- Leads a fan's air into the cooling slots of an extruder's feed block, about 35 m³/h.
- Datum: the lower edge of the block's vertical rear face; x forward, z up. Below it the block slopes away to (20, −28).
- Slots: 7 mm wide, in both flanks, at z = 40 (24 mm deep) and z = 21, 12, 3 and −6 (29 mm deep).
- Fan: 60 × 60 mm, holes on a 50 mm square, front face at x = −26, centre at z = 20.5.
- Side plates: 108 mm apart, with 4.5 mm holes at (4, −18) and (13, −35).
- The side plates end at z = −42.
- The block stays below 50 °C. The head moves constantly.
- 25 a year.

Air has to spread from one round fan to ten slots within 26 mm, so the box is a shallow chamber, open at the front. Inside it reaches from z = −11 to 51, which covers every slot, and it is 102 mm wide.

I print it in PA12 powder. The shape has a sloped front edge, side feet and thin walls, and 25 a year would not repay a mould. The block is cool enough for nylon.

The walls are 3 mm. The rear one has a 57 mm opening for the fan and four clearance holes on its 50 mm square. The lower front edge follows the block's slope, so little air escapes there.

The box fills the 108 mm between the side plates. Two feet, 12 mm thick, reach down behind them, each with two 3.3 mm holes for thread-forming screws through the plates. The screws thus stay out of the air stream.

CAD program (build123d, mm):

```python
"""Air box. Leads the throat fan's air into the feed block's air ways.

The brief's datum lies at x = 143, z = -92 here; y = 0 is midway between the side plates."""

import math
from build123d import *

CLEARANCE = {3: 3.4, 4: 4.5, 5: 5.5, 6: 6.6, 8: 9, 10: 11, 12: 13.5, 16: 17.5, 20: 22}
CAP_HEAD = {3: (5.5, 2.5), 4: (7, 3), 5: (8.5, 4), 6: (10, 5), 8: (13, 6), 10: (16, 8), 12: (18, 10), 16: (24, 14), 20: (30, 17)}  # ISO 4762: head, key
LEAD_IN = 0.5
X = Vector(1, 0, 0)
Y = Vector(0, 1, 0)


def facing(way, x=0, y=0, z=0):
    """A place on a face whose outward normal is way."""
    return Location(Plane((x, y, z), x_dir=Y if abs(way.X) > 0.5 else X, z_dir=way))


def sunk(places, depth):
    return [place * Pos(0, 0, -depth) for place in places]


def outline(corners, radius=0):
    """A polygon through (x, y) or (x, y, corner radius)."""
    if sum(a[0] * b[1] - b[0] * a[1] for a, b in zip(corners, [*corners[1:], corners[0]])) < 0:
        corners = corners[::-1]
    points, arcs = [Vector(c[0], c[1]) for c in corners], []
    for k, corner in enumerate(corners):
        r, p = corner[2] if len(corner) > 2 else radius, points[k]
        a, b = (points[k - 1] - p).normalized(), (points[(k + 1) % len(points)] - p).normalized()
        half = math.radians(a.get_angle(b)) / 2
        arcs.append((p + a * (r / math.tan(half)), p + (a + b).normalized() * (r / math.sin(half) - r), p + b * (r / math.tan(half))) if r else (p,))
    with BuildSketch() as sketch:
        with BuildLine():
            for before, arc in zip(arcs[-1:] + arcs, arcs):
                Line(before[-1], arc[0])
                if len(arc) > 1:
                    ThreePointArc(*arc)
        make_face()
    return sketch.sketch


def oblong(x0, x1, y0, y1, radius=0):
    return outline([(x0, y0), (x1, y0), (x1, y1), (x0, y1)], radius)


def disc(radius, x=0, y=0):
    with BuildSketch() as sketch:
        with Locations((x, y)):
            Circle(radius)
    return sketch.sketch


def block(sketch, z0, z1, draft=0, edge=0):
    """A plan drawn from z0 toward z1, narrowing by the draft, with its far edge rounded."""
    with BuildPart() as part:
        extrude(sketch, abs(z1 - z0), taper=draft)
        if edge:
            fillet(part.faces().sort_by(Axis.Z)[-1].edges(), edge)
    return Pos(0, 0, z0) * (part.part if z1 > z0 else part.part.mirror(Plane.XY))


def slab(sketch, y0, y1, draft=0, edge=0):
    """A side view (x, z) drawn from y0 toward y1."""
    return Plane.XZ.location * block(sketch, -y0, -y1, draft, edge)


def spun(corners, radius=0):
    """A half section (r, z) turned about z."""
    with BuildPart() as part:
        revolve(Plane.XZ * outline(corners, radius), Axis.Z)
    return part.part


FEATURES = []  # a record of the holes and bores, in the order drawn; nothing here reads it


def feature(kind, places=(Location(),), cutter=None, **sizes):
    FEATURES.extend(dict(sizes, kind=kind, place=place) for place in places)
    if cutter and places:
        add([place * cutter for place in places], mode=Mode.SUBTRACT)


def holes(places, d, depth):
    feature("hole", places, block(disc(d / 2), 0, -depth), d=d, depth=depth)


def screw_holes(places, size, depth, head=0):
    """Clearance holes, counterbored head deep for cap screws."""
    if head:
        bores(places, (CAP_HEAD[size][0] + 1, head))
    holes(places, CLEARANCE[size], depth)


def bores(places, *steps):
    """A stepped bore: (diameter, depth from the face), with "H7" after a seat, which gets a lead-in."""
    corners, top = [(0, 0)], 0
    for d, depth, *fit in steps:
        corners += [(d / 2 + LEAD_IN, -top), (d / 2, -top - LEAD_IN)] if fit else [(d / 2, -top)]
        corners.append((d / 2, -depth))
        feature("bore", places, d=d, top=top, depth=depth, fit=bool(fit))
        top = depth
    cutter = spun([*corners, (0, -top)])
    add([place * cutter for place in places], mode=Mode.SUBTRACT)


def corners_of(length, width):
    return [Pos(a * length / 2, b * width / 2) for a in (-1, 1) for b in (-1, 1)]


RIGHT, LEFT = -1, 1
SIDES = (RIGHT, LEFT)
HEAD_HALF = 54
HEAD_BOTTOM = -134
FEED_TOP = -37
FEED_REAR = 143
THROAT_FAN, THROAT_FAN_SCREWS, AIR_BOX_WALL = facing(X, 117, 0, -71.5), corners_of(50, 50), 3
AIR_BOX_SCREWS = [(147, -110), (156, -127)]


def head_places(points, side, y):
    return [facing(Y * side, x, side * y, z) for x, z in points]


rear, wall = THROAT_FAN.position.X, AIR_BOX_WALL
with BuildPart() as part:
    add(slab(outline([(rear, FEED_TOP - 1), (FEED_REAR, FEED_TOP - 1), (FEED_REAR, -92), (153, -106), (rear, -106)]), -HEAD_HALF, HEAD_HALF))
    add([slab(outline([(136, -105), (152, -105), (163, -121), (163, HEAD_BOTTOM), (150, HEAD_BOTTOM)]), s * (HEAD_HALF - 12), s * HEAD_HALF) for s in SIDES])
    add(slab(oblong(rear + wall, 160, wall - 106, FEED_TOP - 1 - wall), wall - HEAD_HALF, HEAD_HALF - wall), mode=Mode.SUBTRACT)
    holes(sunk([THROAT_FAN], -wall), 57, wall)
    screw_holes(sunk([THROAT_FAN * at for at in THROAT_FAN_SCREWS], -wall), 4, wall)
    holes([at for s in SIDES for at in head_places(AIR_BOX_SCREWS, s, HEAD_HALF)], 3.3, 12)

result = part.part
```
